- Joins motor, reducer and brake clutch in a robot's wrist joint; a cable tube passes through it.
- Datum: the reducer's rear face, z = 0.
- Reducer input: hollow steel shaft 25 mm across, ending at z = 14, with two opposite 2 mm cross holes at z = 3.25.
- Rotor: bore 33 mm, z = 6 to 18.
- Ball bearing 15 × 21 × 4 mm on the cable tube, z = 14.1 to 18.1. The tube is 15 mm across beyond it.
- Brake clutch: a stack of 22 mm bore from z = 19.5 to 26.8, pressed together by its own spring. Its washers must turn with the shaft.
- Encoder hub: bore 21 mm, z = 30 to 33.5, adjustable along the axis, with a set screw.
- Room below the rotor: 45 mm across.
- 0.5 N m rated, about 3,800 rpm, frequent reversals; reducer 100:1.
- 3,000 a year.

Half a newton metre is little, but this shaft reverses at motor speed, and its inertia counts ten-thousandfold at the joint. Aluminium has a third of steel's density; 7075 gives firm threads and flats in thin walls.

All bores narrow in one direction: 25.02 mm for the reducer's input, 21.02 mm for the bearing, 17.5 mm round the cable tube. One chucking cuts them all, so they run true to each other.

The shaft is bonded to the input. Two M3 threads in a 36 mm collar take dog-point screws that enter the cross holes, as a positive lock if the bond fails. The collar is also the rotor's stop; the 32.95 mm seat leaves a thin gap for adhesive.

Above, a 21.92 mm journal carries the clutch. Flats 20 mm apart turn its washers and give the encoder's set screw a flat seat. A 21 mm groove holds the circlip that closes the stack. At the flats 1.25 mm of wall is left, under 1 MPa at this torque.

The part in OpenSCAD (millimetres):

```openscad
// Small motor shaft. The reducer's rear face lies at z = 41 here, so every level is 41 mm higher than in the brief.

$fn = 96;
eps = 0.01;

PILOT_PLAY = 0.04;  // on the radius
BOND_GAP = 0.025;  // on the radius, for retaining compound
CLOSE_PLAY = 0.01;  // on the radius, where a seat must run true
LEAD_IN = 0.5;

// reducer
seat_z = 41;
input_r = 12.5;
input_top = 55;

// motor
stator_z = 48;
stack = 10;
rotor_bore_r = 16.5;

// motor shaft
shaft_r = 11;
shaft_bore_r = 8.75;
flats = 20;
groove_r = 10.5;
circlip_t = 1.2;
dog_screw = 3;

ratchet_z = 64;

// cable tube in a 6702 bearing
tube_bearing_r = 10.5;
tube_bearing_z = 55.1;

// housing's deck and boards
deck = 65;
post_foot = 0;
lower_post = 12;

MAGNET_OVERHANG = 1;
RATCHET_T = 2;
// slip clutches
SHIM_T = 0.5;
CLUTCH_GAP = 1.2;
THRUST_T = 1;
LINING_T = 0.8;
TUBE_BEARING_W = 4;
CODE_T = 1.2;  // an encoder ring's magnet
// the chip that reads both tracks, and its air gap
READER_H = 0.9;
READER_GAP = 0.4;
// an encoder ring's hub stands off its shoulder, so that a feeler gauge can set the air gap
HUB_T = 3.5;
HUB_SETTING = 0.5;

// levels that follow from the stack of parts
stack_top = stator_z + stack;
encoder_z = deck + post_foot + lower_post;
ratchet_seat = ratchet_z - LINING_T - THRUST_T - CLUTCH_GAP - SHIM_T;
circlip_z = ratchet_z + RATCHET_T + LINING_T + THRUST_T;
groove_z = circlip_z - 0.1;  // the spring holds the circlip against the groove's far flank
motor_hub_z = encoder_z - READER_H - READER_GAP - CODE_T - HUB_T;
shaft_top = motor_hub_z + HUB_T - HUB_SETTING;

// motor shaft contours
start = seat_z + 0.5;
low = stator_z - MAGNET_OVERHANG;
high = stack_top + MAGNET_OVERHANG;
seat = rotor_bore_r - BOND_GAP;
collar = rotor_bore_r + 1.5;
journal = shaft_r - PILOT_PLAY;
end = shaft_r - 0.5 - CLOSE_PLAY;
shoulder = motor_hub_z - HUB_SETTING;
socket = input_r + CLOSE_PLAY;
bearing = tube_bearing_r + CLOSE_PLAY;
stop = tube_bearing_z + TUBE_BEARING_W;

// The half section of the shaft, as (radius, z) corners.
module shaft_section() {
    polygon([
        // outside, upward
        [collar, start], [collar, low],
        [seat, low], [seat, high - LEAD_IN], [seat - LEAD_IN, high],
        [shaft_r + 2, high], [shaft_r + 2, ratchet_seat],
        [journal, ratchet_seat], [journal, shoulder],
        [end, shoulder], [end, shaft_top - 0.3], [end - 0.3, shaft_top],
        // inside, downward
        [shaft_bore_r, shaft_top], [shaft_bore_r, stop],
        [bearing, stop], [bearing, tube_bearing_z + 0.2], [bearing + 0.3, input_top],
        [socket, input_top], [socket, start + LEAD_IN], [socket + LEAD_IN, start]
    ]);
}

module dog_screw_holes() {
    for (turn = [0, 180])
        rotate([0, 0, turn])
            translate([input_r - 2, 0, (start + low) / 2])
                rotate([0, 90, 0])
                    cylinder(d = dog_screw, h = collar - input_r + 2 + eps);
}

difference() {
    rotate_extrude()
        difference() {
            shaft_section();
            // DIN 471
            translate([groove_r, groove_z])
                square([shaft_r - groove_r, circlip_z + circlip_t - groove_z]);
        }

    // flats for the clutch washers and the encoder ring's screw
    for (side = [-1, 1])
        translate([side * (flats + 5) / 2 - 2.5, -1.5 * shaft_r, ratchet_seat + SHIM_T])
            cube([5, 3 * shaft_r, shaft_top - ratchet_seat]);

    dog_screw_holes();
}
```
